A powered ankle has a spring that should act only over part of its travel. A rod moves freely inside an aluminium sleeve until a shoulder on the rod meets the sleeve's floor and draws the sleeve along. This part is that shoulder.

- It sits on the rod's flat end, 20.2 mm across, and is clamped there by a nut 20 mm across whose M18 nose passes through it.
- The sleeve's bore is 23.6 mm. The hole in its floor, through which the rod passes, is 21.2 mm.
- It slides up to 43 mm in the sleeve and meets the floor once a stride, about a million times a year.
- Greatest pull: 1.1 kN.
- Some grease is present. Order quantity: 3 a year.

Sliding in an aluminium sleeve and landing on its floor calls for a different metal, since aluminium on aluminium galls. Phosphor bronze runs well on it with a little grease.

The shape is a plain washer. At 23.4 mm outside it has 0.2 mm of play in the bore and guides the rod's end. The 18.1 mm hole passes the nut's nose.

It laps the sleeve's floor by 1.1 mm all round, an area of 77 mm², so 1.1 kN bears at 14 MPa. The lip overhangs the nut behind it by only 1.7 mm, and a thickness of 2 mm keeps its bending to about 30 MPa.

Only the upper outer edge is chamfered. The lower one stays square, to keep the full landing area. Each ring is turned and parted from bar.

The model, in CadQuery:

```python
"""Striker. z = 0 on the rod's flat end; the nut clamps it from above."""

import cadquery as cq

LEAD = 0.4
NOSE_D = 18
STRIKER_D, STRIKER_T = 23.4, 2

r, hole = STRIKER_D / 2, NOSE_D / 2 + 0.05

result = (
    cq.Workplane("XY")
    .circle(r)
    .circle(hole)
    .extrude(STRIKER_T)
    .faces(">Z")
    .edges(cq.selectors.RadiusNthSelector(-1))
    .chamfer(LEAD)
)
```
